The main spar of an aircraft's outer wing has two flat caps, 25 mm wide, with a web on each side; this is the rear one. Heights are from the hinge line, y from the panel's root. The lower cap stands at z -15.4, on the lower skin. The upper cap's top falls from z 51.6 at the root to 30.6 at y 1970. The upper skin's inside lies at about z 57 there at the root and 40 at y 1970. Ribs 6 mm thick at y 3, 450, 895, 1400 and 1970 drop over the spar from above and rest at the upper cap's top; their notches leave 4.15 mm beside the caps. A joiner sleeve fills the first 385 mm. Beyond it the two webs share 1.45 kN of shear. Twenty a year.

The web carries shear between the caps and also keeps the skin from buckling, so it should reach both. Birch plywood glues well to both and is laser-cut with all its steps in one pass.

At 4 mm it fits beside the caps within the ribs' notches. Just beyond the sleeve it takes half of 1.45 kN over about 57 mm between cap centres: 725 / (4 × 57) = 3.2 MPa, well within what birch plywood bears in shear.

The lower edge is straight, on the skin. The upper edge rises to the upper skin between ribs, about 72 mm high at the root and 55 at the outer end, and drops to the cap's top where each rib crosses. The inner gaps are 6.1 mm wide for the 6 mm ribs, so the web also sets their positions. It is 1973 mm long, to the outer face of the last rib.

CAD program (CadQuery, mm):

```python
"""Aft web."""

import cadquery as cq

GLUE = 0.1
PLY = 6
WEB_PLY = 4
HINGE_R = 18
SKIN = 2.5
PANEL = 2300
KINK = 1970
WING = [(0, 412, 55), (KINK, 325, 36), (PANEL, 204, 19)]  # y, chord ahead of the hinge, bulge of the upper side
SPAR_X = -225
SPAR_FOOT = SKIN + GLUE - HINGE_R
SPAR_DEPTH = (67, 46)
WING_RIBS = [3, 450, 895, 1400, KINK, PANEL]
SLEEVE = (25, 50)
SPAR_W = SLEEVE[0] + 2 * (WEB_PLY + GLUE)


def spaced(first, last, count):
    return [first + (last - first) * k / (count - 1) for k in range(count)]


def curve(points):
    return cq.Edge.makeSpline(points, parameters=list(range(len(points))))


def foil_point(nose, bulge, heel, u, inset=0):
    """The upper side of an aerofoil, from the leading edge (u = 0) to the hinge line (u = 1), where it is heel high."""
    point = cq.Vector(-nose * (1 - u * u), 0, 2.6 * bulge * u * (1 - u * u) + heel * u * u)
    return point + cq.Vector(2.6 * bulge * (1 - 3 * u * u) + 2 * heel * u, 0, -2 * nose * u).normalized() * inset


def foil_top(nose, bulge, heel, inset=0):
    return [foil_point(nose, bulge, heel, t * (0.35 + 0.65 * t), inset) for t in spaced(0, 1, 19)]


def tapered(rows, y, side):
    """One side of the section at y, on straight lines between the rows."""
    a, b = next((pair for pair in zip(rows, rows[1:]) if y <= pair[1][0]), rows[-2:])
    t = (y - a[0]) / (b[0] - a[0])
    return [p + (q - p) * t + cq.Vector(0, y, 0) for p, q in zip(side(*a[1:]), side(*b[1:]))]


def wing_top(y, inset=0):
    return tapered(WING, y, lambda nose, bulge: foil_top(nose, bulge, HINGE_R, inset))


def on_curve(points, x):
    """The point of a section's side at x."""
    edge, low, high = curve(points), 0, 1
    for _ in range(24):
        middle = (low + high) / 2
        low, high = (middle, high) if edge.positionAt(middle).x < x else (low, middle)
    return edge.positionAt(low)


FRAME_PLANE = "YZ"


def spar_top(y):
    return SPAR_FOOT + SPAR_DEPTH[0] + (SPAR_DEPTH[1] - SPAR_DEPTH[0]) * y / KINK


def web(corners):
    return cq.Workplane(FRAME_PLANE).polyline(corners).close().extrude(WEB_PLY / 2, both=True)


WEB_X = [SPAR_X + way * (SPAR_W - WEB_PLY) / 2 for way in (-1, 1)]


def spar_web(x, ribs, station):
    """It laps both caps and reaches both skins; the ribs cross it in notches. station gives the wing's section at each y."""
    def skin(y):
        return y, min(on_curve(wing_top(station(y), SKIN + GLUE), x + way * WEB_PLY / 2).z for way in (-1, 1))
    half, top = PLY / 2 + GLUE / 2, []
    for a, b in zip(ribs, ribs[1:]):
        top += [(a + half, spar_top(station(a)) - GLUE), *(skin(y) for y in spaced(a + half, b - half, 3 if station(b) else 2)), (b - half, spar_top(station(b)) - GLUE)]
    first, last = ribs[0] - PLY / 2, ribs[-1] + PLY / 2
    return web([(first, SPAR_FOOT), (last, SPAR_FOOT), (last, top[-1][1]), *top[::-1], (first, top[0][1])])


x = WEB_X[1]

result = spar_web(x, WING_RIBS[:-1], lambda y: y)
```
